Each driven wheel of an indoor robot hangs on an arm that swings 5° up and down. Please design the block that carries the arm's pivot on the chassis.

Datum: the chassis's top face, under the middle of the block. The pivot axis runs across the robot, 14 mm up. The arm's face and the pin's head are 42.4 mm apart, centred on the datum. Between them go two flanged bushes, 18 mm outside, which reach 11 mm into the block; their flanges are 24 mm across and 1 mm thick. Leave 0.2 mm free at each end. The chassis is 5 mm steel with four 5.5 mm holes, 18 mm apart along the axis and 32 mm across it. The arm's spring tab begins 31 mm behind the axis.

The tyre runs 51 mm outboard and 116 mm behind the axis. It pushes up with 96 N and can scrub sideways with 80 N at the floor, 89 mm below the axis. Two per robot, 200 a year, in floor dust.

The wheel tries to twist the pivot out of line: 96 × 0.051 + 80 × 0.089 = 12 N·m about the direction of travel and 80 × 0.116 = 9 N·m about the upright, or 15 N·m together. A long block with a bush at each end resists that best. The space gives its length: 42.4 less two flanges and two gaps is 40 mm. The bushes' middles are then 29 mm apart and take about 520 N each from this, or 3 MPa on a 16 × 11 mm face.

Both seats are one 18 mm bore, reamed right through, so they can't be out of line. A 0.5 mm chamfer leads the bushes in. The block is sawn a little long from 6061 flat bar, which reams and taps easily. Its two ends are then milled square, to 40 mm: the flanges bear on them, and a saw cut's error alone can use up the 0.4 mm that is free. The other four faces stay as the bar comes.

It is 45 mm wide and 30 mm high. That leaves 5 mm under the bore and 7 mm over it. Four M5 threads, 16 mm deep, rise from below on both sides of the bore, with 4.5 mm of metal toward it and 4 mm toward the outside.

CAD program (build123d, mm):

```python
"""Swing block."""

from build123d import *

def grid(dx, dy, x=0, y=0):
    return [(x + i * dx / 2, y + j * dy / 2) for j in (-1, 1) for i in (1, -1)]


LEAD = 0.5  # lead-in chamfer
THREAD = {2.5: 5, 3: 9, 4: 12, 5: 16, 6: 17}  # depth of blind threads
CASTOR_H = 70
CHASSIS_T = 5
CHASSIS_TOP = CASTOR_H + CHASSIS_T
SWING_Z = CHASSIS_TOP + 14
SWING_BLOCK = (40, 45, 30)
SWING_BLOCK_HOLES = grid(18, 32)
SWING_BUSH = (16, 18, 12)
LOW, HIGH = (Align.CENTER, Align.CENTER, Align.MIN), (Align.CENTER, Align.CENTER, Align.MAX)
HERE = Pos(0, 0, 0)
FLIP = Rot(180, 0, 0)
LEFTWARD = Rot(0, 90, 0)


def spots(frame, points, z=0, turn=HERE):
    return [frame * Pos(x, y, z) * turn for x, y in points]


def drill(places, d, depth):
    """Holes down the z of each place, in the part being built."""
    with Locations(*places):
        Cylinder(d / 2, depth, align=HIGH, mode=Mode.SUBTRACT)


length = SWING_BLOCK[0]
with BuildPart() as block:
    Box(*SWING_BLOCK, align=LOW)
    drill([Pos(length / 2, 0, SWING_Z - CHASSIS_TOP) * LEFTWARD], SWING_BUSH[1], length)
    chamfer(block.edges().filter_by(GeomType.CIRCLE), LEAD)
    drill(spots(FLIP, SWING_BLOCK_HOLES), 5, THREAD[5])

result = block.part
```
